The tilting screen of a ward robot needs a fixed pivot on its left side, which also carries the magnet for the angle sensor. Zero is the outer face of the neck's cheek; measure inward along the tilt axis.

The cheek is 3 mm thick, with a 14 mm hole and three M3 threads on a 10 mm radius, at 110 degrees either side of the middle one. The screen's barrel starts at 4.0 mm and must not rub. Inside it, from 4.3 to 10.3 mm, sits a PTFE-faced friction ring of spring steel, 11.5 mm outside, for a 10 mm journal; it drags with 1.2 N m as the screen swings through 70 degrees. The sensor's board is at 14 mm, and wants the face of a 6 x 2.5 mm diametric magnet 3 mm away, in a clean field.

The pivot takes its share of the screen's 20 N and of a 35 N knock. 500 a year.

A journal, a spigot and a flange on one axis: a turned part. Steel that can be magnetised would bend the magnet's field, so I take stainless 303, which also gives the PTFE a hard, clean surface.

The journal is 10 mm across and reaches 11 mm in, past the end of the ring, and its tip is chamfered to enter the ring. A pocket of 6.1 x 2.5 mm there holds the magnet flush, which puts its face 3 mm from the board. But the magnet lies from 8.5 to 11 mm, so the ring surrounds 1.8 mm of it, and spring steel there would bend its field. The places of ring and board leave the magnet no other room, so I ask the barrel's designer for a ring with a phosphor bronze spring, of the same 10 x 11.5 x 6 mm and 1.2 N m. Bronze leaves the field clean, and the journal is drawn for that ring. With the ring of spring steel the field is not clean, so the ring must be changed before this is built. The spigot, 13.97 mm, centres the hub in the cheek and ends at 3.8 mm, 0.2 short of the barrel.

The flange is 26 mm across and 2 mm thick and lies on the cheek's outside. Three 3.4 mm holes take the screws, so the hub goes in from outside after the screen's barrel is in place. The drag puts 1.2/(3 x 0.010) = 40 N on each screw.

CAD program (build123d, mm):

```python
"""Sensor hub."""

import math
from build123d import *

def sin(degrees):
    return math.sin(math.radians(degrees))


def cos(degrees):
    return math.cos(math.radians(degrees))


CLEAR = {2: 2.4, 2.5: 2.9, 3: 3.4, 4: 4.5, 5: 5.5, 8: 8.5}
C = 0.5
BEARING_6700 = (10, 15, 4)
MAGNET, MAGNET_SEAT = (6, 2.5), 6.1
BAR_L = 88
RIB_X = BAR_L / 2
BARREL_HALF = 40
HUB_TURN = 70
HUB_SCREWS = [(10 * cos(HUB_TURN + by), 10 * sin(HUB_TURN + by)) for by in (-110, 0, 110)]
HUB_D = 26
HUB_SEAT = 14
HUB_T = 2
HUB_PLAY = 0.2
RING_D = BEARING_6700[0]
SENSOR_HUB_END = 33
HUB_FACE = BARREL_HALF + HUB_PLAY
HUB_SPIGOT = [(HUB_SEAT - 0.8, HUB_FACE), (HUB_SEAT - 0.03, HUB_FACE + 0.4), (HUB_SEAT - 0.03, RIB_X), (HUB_D, RIB_X)]  # along +Z from the axis' middle; the flange lies on the yoke's cheek
HUB_JOURNAL = [(RING_D - 2 * C, SENSOR_HUB_END), (RING_D, SENSOR_HUB_END + C), (RING_D, HUB_FACE)]


def peg(spot, d, z0, z1, draft=0.0):
    """A round of diameter d at z0 that widens toward z1 by its draft."""
    plane, long = Plane((*spot[:2], z0), z_dir=(0, 0, z1 - z0)), abs(z1 - z0)
    return Solid.make_cone(d / 2, d / 2 + long * sin(draft), long, plane) if draft else Solid.make_cylinder(d / 2, long, plane)


def turned(*profile):
    """A section of (diameter, z) corners, revolved about Z."""
    with BuildPart() as piece:
        with BuildSketch(Plane.XZ):
            Polygon(*[(d / 2, z) for d, z in profile], align=None)
        revolve(axis=Axis.Z)
    return piece.part


def flanged(*profile):
    """A turned piece that is screwed to the yoke's cheek."""
    with BuildPart() as hub:
        add(turned(*profile))
        add([peg(spot, CLEAR[3], RIB_X, RIB_X + HUB_T) for spot in HUB_SCREWS], mode=Mode.SUBTRACT)
    return hub.part


with BuildPart() as hub:
    add(flanged((0, SENSOR_HUB_END), *HUB_JOURNAL, *HUB_SPIGOT, (HUB_D, RIB_X + HUB_T), (0, RIB_X + HUB_T)))
    add(peg((0, 0), MAGNET_SEAT, SENSOR_HUB_END, SENSOR_HUB_END + MAGNET[1]), mode=Mode.SUBTRACT)

result = hub.part
```
